A moulded plastic cover closes the motor room of a robot's turret and has to keep out hose water; design the seal under it, 400 a year. Measured from the turret's axis, x forward, the cover's rim is straight across at x = 87 and then runs through (87, ±100), (0, ±107), (-69, ±103), (-137, ±79) and (-174, 0); the turret's flat ledge is 9 to 12 mm wide inside that line, and the moulding's gate leaves a trace on the straight front edge. The cover stands on six collars, 7.2 mm across and 2.7 high, at (66, ±90), (-32, ±97) and (-128, ±75), and its foot reaches 8.5 mm inward of each of them. Each collar bears on a cast screw boss of the turret, level with the ledge and 10 mm wide, which reaches 5 mm inward of the collar's middle.

A plastic rim on six widely spaced screws can't press solid rubber evenly; it would bow between them. Closed-cell foam needs little force and takes up an uneven rim. The collars fix the gap at 2.7 mm, so 4 mm foam is squeezed by about 32%, however hard the screws are pulled.

The outline follows the rim, but its front edge stands at x = 86.5, half a millimetre back, so that the gate's trace doesn't catch it. I make the land about 22 mm wide along the sides, wider than the ledge. It then lies under the whole foot round each screw, where water could otherwise come down the screw hole. But inward of each hole the boss backs only 1.25 mm of foam (5 less the hole's radius of 3.75), and a cast boss can stand 1 mm off its place. The foam alone can't be trusted to seal the screws, so each goes in with an unbroken bead of neutral-cure silicone under its head, which stops the water before it enters the hole. The bead needs a day to cure before the robot is hosed, and each time the cover has been off, the old silicone is cleaned away and a new bead laid. Six 7.5 mm holes fit round the collars and also locate the gasket while the cover goes on.

Edge, window and holes are cut in one stroke on a steel-rule die, which keeps the holes true to the outline.

The part in CadQuery (millimetres):

```python
"""J1 gasket."""

import math
import cadquery as cq

BULKHEAD = 88
FOAM_T = 4
COLLAR_HOLE = 7.5
FOAM_BACK = 0.5  # the foam stands back from the rims that carry the covers' gates
J1_GASKET_HALVES = ([(BULKHEAD - 1 - FOAM_BACK, 100, 3), (37, 107, 403), (-69, 107, 259), (-137, 83, 86), (-174, 40, 81)],
                    [(58, 76, 5), (20, 85, 200), (-60, 85, 230), (-126, 66, 70), (-152, 31, 50)])  # edge and window
# The bosses back too little foam to seal the screw holes, so each screw goes in with a bead of silicone under its head
J1_COVER_SCREWS = [(x, s * y) for x, y in ((66, 90), (-32, 97), (-128, 75)) for s in (-1, 1)]


def outline(corners):
    """The closed wire through corners (x, y, radius)."""
    points = [cq.Vector(x, y) for x, y, _ in corners]
    ends = []
    for k, (_, _, radius) in enumerate(corners):
        u = (points[k] - points[k - 1]).normalized()
        v = (points[(k + 1) % len(points)] - points[k]).normalized()
        run = radius * math.tan(u.getAngle(v) / 2)
        ends.append((points[k] - u * run, points[k] + v * run))
    wire = cq.Workplane("XY").moveTo(ends[-1][1].x, ends[-1][1].y)
    for start, end in ends:
        wire = wire.lineTo(start.x, start.y).tangentArcPoint((end.x, end.y), relative=False)
    return wire.close()


J1_GASKET = [[*half, *((x, -y, r) for x, y, r in half[::-1])] for half in J1_GASKET_HALVES]


def gasket(edge, window, thick, holes, hole_d=COLLAR_HOLE):
    """A flat gasket."""
    return (
        outline(edge).extrude(thick)
        .cut(outline(window).extrude(thick))
        .faces(">Z").workplane(origin=(0, 0, 0))
        .pushPoints(holes)
        .hole(hole_d)
    )


result = gasket(*J1_GASKET, FOAM_T, J1_COVER_SCREWS)
```
